Four round arms leave a drone's electronics hub through notches in its cover. Each opening must be closed against spray, yet the cover has to lift straight off while the arms stay in place.

Measured from the arm's axis, where it crosses the cover's outer face:

- The arm is a tube of 35 mm outside diameter.
- The cover's wall is 1.6 mm thick and leans inward by 3 degrees toward the top.
- The notch is 40 mm wide, with a half-round top centred on the axis, and is open at the bottom.
- Below it lies a foam gasket, whose squeezed top is 26 mm under the axis.
- Inside the hub, a clamp round the tube begins 12.4 mm from the datum.
- Exposure to sun, crop chemicals in water, and daily washing.
- 800 a year.

The seal must stay on the arm and let the cover slide down over it, so it grips the tube and only presses on the cover. EPDM suits weather and water, and moulding gives the shape in one piece.

The bore is 34 mm, so the 35 mm tube stretches it and holds it. A neck moulded 40.6 mm wide fills the 40 mm notch with 0.3 mm of press on each side. Beside the tube the press is greater: rubber keeps its volume, so the stretched neck grows to 2 x √(20.3² - 17² + 17.5²) = 41.4 mm and presses by 0.7 mm a side. That squeezes its wall by about a fifth, which is usual for a rubber seal. It has the notch's shape, round above and straight-sided below, and ends in a flat foot 26 mm under the axis that stands on the gasket.

Outside, a flange 56 mm across overlaps the notch by 8 mm over the top and, level with the axis, on each side. Being round, it narrows below, and leaves the lowest 6 mm of the notch's sides uncovered. A back that leaned with the wall would touch it over its whole height, but the cover's lower edge would come down up to 46 x tan 3° + 0.3 = 2.7 mm outside that back and land on the rubber. So the back stands upright, 2.7 mm outside the datum. The edge comes down 26 x tan 3° = 1.4 mm outside the datum and passes with 1.3 mm to spare, so the cover goes straight on and off with the rings in place. A ring may sit 1.3 mm too far in or 2.6 mm too far out, and its neck still fills the notch through the wall's full thickness. The price is that the flange doesn't touch the cover: it stands 1.7 mm off the wall at the lowest point of its overlap and 4.2 mm off at the top. It only breaks the spray, and the neck alone seals the notch. A short lip, tapering from 42 to 39 mm, carries the grip further along the tube. The neck reaches 5 mm inward and stays clear of the clamp.

The part in build123d (millimetres):

```python
"""Arm ring. z points out along the arm, and x down. The origin is on the arm's axis, 0.3 inside the cover's outer face. The neck fills the cover's notch, the flange stands upright outside the path of the cover's lower edge, and the foot stands on the deck's gasket."""

from build123d import *

ARM_Z = 432
CLAMP_H = 28
DECK_Z = ARM_Z - CLAMP_H  # top of the lower plate
COVER_Z = DECK_Z + 2
RING_D, RING_T, RING_NECK_L, RING_PARTING, RING_PRESS = 56, 5.5, 5, 3, 0.3  # the neck presses on the cover; the flange, from the parting on, clears its lower edge by 1.3
ARM_SLOT = 40  # open downward, so that the cover lifts off with the arms in place
TUBE_D = 35


def outline(points, plane=Plane.XY):
    with BuildSketch(plane) as sketch:
        Polygon(*points, align=None)
    return sketch.sketch


def section(outside, inside=0, axis=Axis.Z):
    """Half the section of a turned piece; inside is an outline or one bore."""
    if not isinstance(inside, list):
        inside = [(outside[0][0], inside), (outside[-1][0], inside)]
    points = outside + inside[::-1]
    if axis == Axis.X:
        return outline([(at, d / 2) for at, d in points[::-1]])
    return outline([(d / 2, at) for at, d in points], Plane.XZ)


RING_FOOT = ARM_Z - COVER_Z
RING_OUTSIDE = [(RING_PARTING, RING_D), (RING_T - 1.5, RING_D), (RING_T, RING_D - 4), (RING_T, 42), (RING_T + 3, 39)]

neck = ARM_SLOT + 2 * RING_PRESS
with BuildPart() as ring:
    revolve(section(RING_OUTSIDE))
    with BuildSketch(Plane.XY.offset(-RING_NECK_L)):
        Circle(neck / 2)
        Rectangle(RING_FOOT, neck, align=(Align.MIN, Align.CENTER))
    extrude(amount=RING_NECK_L + RING_PARTING)
    split(bisect_by=Plane.YZ.offset(RING_FOOT), keep=Keep.BOTTOM)
    Hole((TUBE_D - 1) / 2)

result = ring.part
```
